The lid of a bench tray sealer swings through 99 degrees and back for every tray, 75,000 times in its life. At each side a bush joins a lid arm to the fixed hinge rod.

- Arm: stainless plate 3 mm thick with an 11.00 mm hole. Its outer face is the datum.
- Rod: stainless, 8 mm, does not turn.
- Outside the arm, the machine's wall is 2 mm away. A nylon washer, 16 x 8.4 x 1 mm, lies against it and must rub on the bush to brake the lid.
- Disc springs press the joint together with 800 N along the rod.
- Radial load: up to 310 N, when the open lid is pushed back against its stop.
- Inside the arm, 10 mm along the rod is free.
- No regular oiling; wet cleaning nearby.
- 800 a year.

Stainless on stainless tends to gall without oil, so the rod runs in phosphor bronze. It is a small turned part.

The 3 mm arm alone would be a short bearing that lets the lid tilt. I let the bush run 6 mm inward from the arm's face and add a 1 mm flange outside. That makes 7 mm on the rod, at 310 / (8 x 7) = 5.5 MPa. The bore is 8.1 mm, for a free turn.

The flange fills the millimetre left beside the washer. It is 16 mm across, like the washer, so the whole nylon face works: 800 N over 146 mm² is 5.5 MPa. It also carries the springs' push straight into the arm, and the press fit does not have to hold it.

The body is 11.04 mm for the 11.00 mm hole, so it turns with the arm. A 0.3 mm chamfer on the inner end starts it in the press.

The part in FreeCAD (millimetres):

```python
"""Pivot bush. Its flange rubs on the nylon washer, which brakes the lid."""

import FreeCAD as App
import Part
from FreeCAD import Vector

BUSH_BORE, BUSH_SEAT, BUSH_GRIP, BUSH_L, BUSH_FLANGE_D, BUSH_FLANGE_T = 8.1, 11, 0.04, 6, 16, 1
EDGE_BREAK = 0.3

seat = (BUSH_SEAT + BUSH_GRIP) / 2
flange = Part.makeCylinder(BUSH_FLANGE_D / 2, BUSH_FLANGE_T)
barrel = Part.makeCylinder(seat, BUSH_L - EDGE_BREAK, Vector(0, 0, EDGE_BREAK - BUSH_L))
chamfer = Part.makeCone(seat - EDGE_BREAK, seat, EDGE_BREAK, Vector(0, 0, -BUSH_L))
bore = Part.makeCylinder(BUSH_BORE / 2, BUSH_L + BUSH_FLANGE_T + 2, Vector(0, 0, -BUSH_L - 1))
bush = flange.multiFuse([barrel, chamfer]).cut(bore)

result = bush
Part.show(result)
```
